A vacuum chamber with a dust bag needs a cover that a cleaner lifts off by hand and that stays tight at 15 kPa of suction. Seen from the middle of the mouth and its rim, the opening is 115 mm long and 184 wide with 15.5 mm corners, in a wall 2.5 mm thick; the bag's top is 10 mm below the rim. A deck round it can be splashed; its upstand is 8 mm high and ends 5 mm below the rim, with its outer face 67.4 mm ahead of the middle and 101.9 mm to each side, and behind, a neighbouring cover starts at 65 mm. A rubber ring 3 mm thick and 4 mm wide is to seal the mouth's inside. The yearly number is 1,500.

Suction loads the lid with 15 kPa × 115 × 184 mm = 317 N, so it has to be stiff yet light enough for one hand. I mould it in PP with 30% glass.

A plug goes 8 mm into the mouth and leaves a 3.2 mm gap all round. The 4 mm ring is squeezed into that gap, so it seals sideways without clamps. Solid rubber of 50 Shore would press on the 571 mm of wall with about 0.5 MPa and grip the lid with some 400 N, too much for a hand. So I ask the ring's designer for closed-cell EPDM sponge in the same size: it presses with about 50 kPa, over three times the suction, and even at a friction of 1 it grips with only 86 N.

To pull by, the front edge has a tab 60 mm wide that runs out 20 mm further, to 89 mm ahead of the middle. It lies 13 mm above the deck, so fingertips go under it and the thumb on top. Without it, the edge stands only 1.6 mm past the upstand and 5 mm above it, too little for fingertips against the ring's grip, and the low, tapered ribs slip from the fingers. The tab tips the lid out about its rear edge, which takes 86 N × 64 / 143 = 38 N at the tab's middle. Even 100 N there would bend it with no more than 40 MPa where the edge meets the dish, about half of this material's strength.

The plug is a dish with a 2.5 mm floor and ribs both ways, about 8 mm high and roughly 40 mm apart. If the ribs across the short side carried everything, each would see 0.94 N m and about 17 MPa, well within this material, and the lid would sag about half a millimetre.

Beside the tab, the flat edge runs out 69 mm to the front and 103.5 to the sides, past the upstand, so spilt water drips outside it. Behind, it ends at 64 mm, clear of the next cover.

CAD program (FreeCAD, mm):

```python
"""Bag lid. The middle of the mouth, at its rim, is (-109, 77.5, 482); the front is toward -x, and z points up."""

import math
import FreeCAD as App
import Part
from FreeCAD import Vector


def corners_of(u0, u1, v0, v1, r):
    return [(u0, v0, r), (u1, v0, r), (u1, v1, r), (u0, v1, r)]


DRAFT = math.tan(math.radians(1))
THIN = 2.5
TUB_TOP = 482
DISH = 8
GASKET_W = 3.2
BAG_TUB = corners_of(-169, -49, -17, 172, 18)
LID_RIBS = 36
LID_EAVE = 9
PULL_W = 60  # the tab to pull the lid out by
PULL_L = 20


def rounded(corners, z):
    """A closed outline at height z through corners (u, v, radius)."""
    stops = []
    for before, here, after in zip(corners[-1:] + corners, corners, corners[1:] + corners[:1]):
        p, r = Vector(here[0], here[1], z), here[2]
        a = (Vector(before[0], before[1], z) - p).normalize()
        b = (Vector(after[0], after[1], z) - p).normalize()
        half = a.getAngle(b) / 2
        reach = r / math.tan(half)
        stops.append((p + a * reach, p + (a + b).normalize() * (r / math.sin(half) - r), p + b * reach) if r else (p,))
    edges = []
    for stop, following in zip(stops, stops[1:] + stops[:1]):
        if len(stop) == 3:
            edges.append(Part.Arc(*stop).toShape())
        if (following[0] - stop[-1]).Length > 1e-6:
            edges.append(Part.LineSegment(stop[-1], following[0]).toShape())
    return Part.Wire(edges)


def grown(corners, d):
    """Anticlockwise corners (u, v, radius), moved outward by d."""
    out = []
    for before, here, after in zip(corners[-1:] + corners, corners, corners[1:] + corners[:1]):
        p = Vector(here[0], here[1], 0)
        a = (p - Vector(before[0], before[1], 0)).normalize()
        b = (Vector(after[0], after[1], 0) - p).normalize()
        q = p + Vector(a.y + b.y, -a.x - b.x, 0) * (d / (1 + a.dot(b)))
        out.append((q.x, q.y, here[2] + math.copysign(1, a.cross(b).z) * d if here[2] else 0))
    return out


def drafted(corners, rim, floor, wall=0):
    """A moulded body that has these corners at its rim and narrows toward its floor; with a wall, the room in it, open at the rim."""
    way = math.copysign(1, floor - rim)
    levels = (rim - way * bool(wall), floor - way * wall)
    return Part.makeLoft([rounded(grown(corners, -wall - DRAFT * (z - rim) * way), z) for z in levels], True, True)


def lid_dish(corners, wall=0):
    return drafted(grown(corners, -THIN - GASKET_W), TUB_TOP + THIN, TUB_TOP - DISH, wall)


def spaced(a, b):
    n = round((b - a) / LID_RIBS)
    return [a + (b - a) * k / n for k in range(1, n)]


corners = BAG_TUB
front = LID_EAVE
rear = 4

(x0, y0, r), _, (x1, y1, _), _ = corners
ribs = [corners_of(x - 1, x + 1, y0 + 7, y1 - 7, 0) for x in spaced(x0, x1)]
ribs += [corners_of(x0 + 7, x1 - 7, y - 1, y + 1, 0) for y in spaced(y0, y1)]
edge, tip, low, high = x0 - front, x0 - front - PULL_L, (y0 + y1 - PULL_W) / 2, (y0 + y1 + PULL_W) / 2
pull = [(edge, high, 8), (tip, high, 8), (tip, low, 8), (edge, low, 8)]  # rounded at its root too, where it bends

outline = rounded(corners_of(edge, x1 + rear, y0 - LID_EAVE, y1 + LID_EAVE, r + 4) + pull, TUB_TOP)
lid = Part.Face(outline).extrude(Vector(0, 0, THIN))
lid = lid.fuse(lid_dish(corners)).removeSplitter()
lid = lid.cut(lid_dish(corners, THIN))
lid = lid.multiFuse([drafted(rib, TUB_TOP - DISH + THIN - 1, TUB_TOP + 2.4) for rib in ribs]).removeSplitter()

result = lid
Part.show(result)
```
